We need a pivot pin for two hand-set joints on a greenhouse labelling machine, 80 pins a year.

In each joint, the pin is fixed in a 12 mm thick aluminium wall with a reamed 16 mm hole. A second 12 mm plate, also reamed to 16 mm, lies against that wall and turns on the pin through 40° at most. Behind it come an M12 washer 2.5 mm thick, one or two disc springs (25 × 12.2 × 1.5 mm) and an M12 lock nut 14.4 mm high.

The springs must always press the two plates together, even when both come from thin stock. With two springs that force is 5.8 kN. In one joint, the pin's front end sits in a recess 25 mm across and 18 mm deep. The pin must not turn or work loose, and the air is damp.

Everything on this pin is round and shares one axis, so it is turned from stainless 303, which cuts well and stands the damp. Seat, journal and thread come from one chucking; the head is faced in a second.

The first 10.5 mm under the head measure 16.04 mm and press into the wall. A short taper leads down to 15.95 mm, on which the second plate turns with 0.05 mm of play. The head takes the spring force; at 24 mm across it enters the 25 mm recess.

The shoulder before the thread lies 22.5 mm from the head, while the two plates measure 24 mm. Those 1.5 mm keep it clear of the washer, so thin plates are still clamped.

The M12 end is 23 mm long. Washer, two springs and nut fill 19.9 mm beyond the plates, which leaves 1.6 mm showing past the nut. At 5.8 kN the thread's 84 mm² carry 69 MPa.

CAD program (build123d, mm):

```python
"""Tilt pin. Pressed into the wall up to its head, whose underside is z = 0; the second plate turns on its slimmer half."""

from build123d import *

SLIDE_T = 12
TILT_T = 12
TILT_PIN_D = 16
TILT_PIN_HEAD = (24, 4)
TILT_PIN_SHOULDER, TILT_PIN_THREAD = SLIDE_T + TILT_T - 1.5, 23  # the shoulder stays clear of the washer on the thinnest plates
RUNNING = 0.05


def half_section(points):
    """The section of a turned piece through (diameter, z) or (diameter, z, chamfer)."""
    with BuildSketch(Plane.XZ) as sketch:
        Polygon(*[(p[0] / 2, p[1]) for p in points], align=None)
        for d, z, size in (p for p in points if len(p) == 3):
            chamfer(sketch.vertices().sort_by_distance((d / 2, z, 0))[0], size)
    return sketch.sketch


head_d, head_h = TILT_PIN_HEAD
tight, free, shoulder = TILT_PIN_D + 0.04, TILT_PIN_D - RUNNING, TILT_PIN_SHOULDER
end = shoulder + TILT_PIN_THREAD
with BuildPart() as pin:
    revolve(half_section([(0, -head_h), (head_d, -head_h, 1), (head_d, 0), (tight, 0), (tight, SLIDE_T - 1.5), (free, SLIDE_T - 0.5),
                          (free, shoulder, 0.5), (12, shoulder), (12, end, 1), (0, end)]), Axis.Z)

result = pin.part
```
